A drone's camera mount hangs from this plate, which itself stands on soft dampers so that rotor vibration stays away from the picture.

Interfaces, from the mount's vertical axis (x sideways, y fore and aft):

- Eight dampers below, 12 mm across with M3 threads, at x = ±64.5 and ±83.5, y = ±55.
- Coupling of the mount below: four M3 threads on a 43.5 mm circle, at 45° to the axes. A six-wire lead comes up through its middle.
- Landing-gear beams stand where |x| exceeds 85 and |y| is below 25. The plate sways on its dampers and must not touch them.
- Hanging load: 115 N in the middle.
- Low mass; dry outdoor use; 300 a year.

The load goes from the middle to four pairs of dampers, so the plate is a flat body with four feet. It is routed from 4 mm phenolic laminate, which needs no tool of its own.

Each foot carries 115 / 4 = 29 N about 35 mm from its root. The root is about 24 mm wide, so the stress is 29 × 35 / (24 × 4² / 6) = 16 MPa, which is low for the laminate. The inner corners there have a 12 mm radius, because a sharp notch would start a crack.

Between the feet the sides draw in to x = ±55. That leaves 30 mm to the landing-gear beams there and about 15 mm at the feet, more than the dampers can sway. A 30 mm hole in the middle passes the lead. All twelve screw holes are 3.4 mm, for M3.

The model, in FreeCAD:

```python
"""Gimbal plate."""

from math import cos, radians, sin, tan

import FreeCAD as App
import Part
from FreeCAD import Vector


def polar(radius, angle, centre=(0, 0)):
    return centre[0] + radius * cos(radians(angle)), centre[1] + radius * sin(radians(angle))


def bolt_circle(diameter, count, first=0, centre=(0, 0)):
    return [polar(diameter / 2, first + 360 * k / count, centre) for k in range(count)]


def four(x, y):
    return [(x, y), (-x, y), (-x, -y), (x, -y)]


CLEAR = {2: 2.4, 2.5: 2.9, 3: 3.4, 4: 4.5}
LOWER_RAIL = (74, 446.5)
SEAT_Y = 55
DAMPER_X = 9.5
GIMBAL_PLATE_T = 4
DAMPERS = [(x + side * DAMPER_X, y) for x, y in four(LOWER_RAIL[0], SEAT_Y) for side in (-1, 1)]
COUPLING_SCREWS = bolt_circle(43.5, 4, 45)


def outline(*corners):
    """A polygon; a third number rounds that corner."""
    points = [Vector(x, y, 0) for x, y, radius in corners]
    turns, edges = [], []
    for k, (x, y, radius) in enumerate(corners):
        at = points[k]
        back = (points[k - 1] - at).normalize()
        ahead = (points[(k + 1) % len(points)] - at).normalize()
        half = back.getAngle(ahead) / 2
        middle = (back + ahead).normalize()
        turns.append((
            at + back * (radius / tan(half)),
            at + middle * (radius / sin(half) - radius),
            at + ahead * (radius / tan(half)),
        ))
    for turn, following in zip(turns, turns[1:] + turns[:1]):
        edges.append(Part.Arc(*turn).toShape())
        edges.append(Part.LineSegment(turn[2], following[0]).toShape())
    return Part.Face(Part.Wire(edges))


def about_y(*half):
    return outline(*half, *[(-x, y, radius) for x, y, radius in reversed(half)])


def holes(diameter, spots):
    """Through holes in the plate."""
    return [Part.makeCylinder(diameter / 2, GIMBAL_PLATE_T + 2, Vector(x, y, -1)) for x, y in spots]


plate = about_y((35, -42, 12), (55, -65, 5), (91, -65, 6), (91, -45, 6), (55, -28, 12), (55, 28, 12), (91, 45, 6), (91, 65, 6), (55, 65, 5), (35, 42, 12)).extrude(Vector(0, 0, GIMBAL_PLATE_T))
plate = plate.cut(holes(30, [(0, 0)]) + holes(CLEAR[3], DAMPERS + COUPLING_SCREWS))

result = plate
Part.show(result)
```
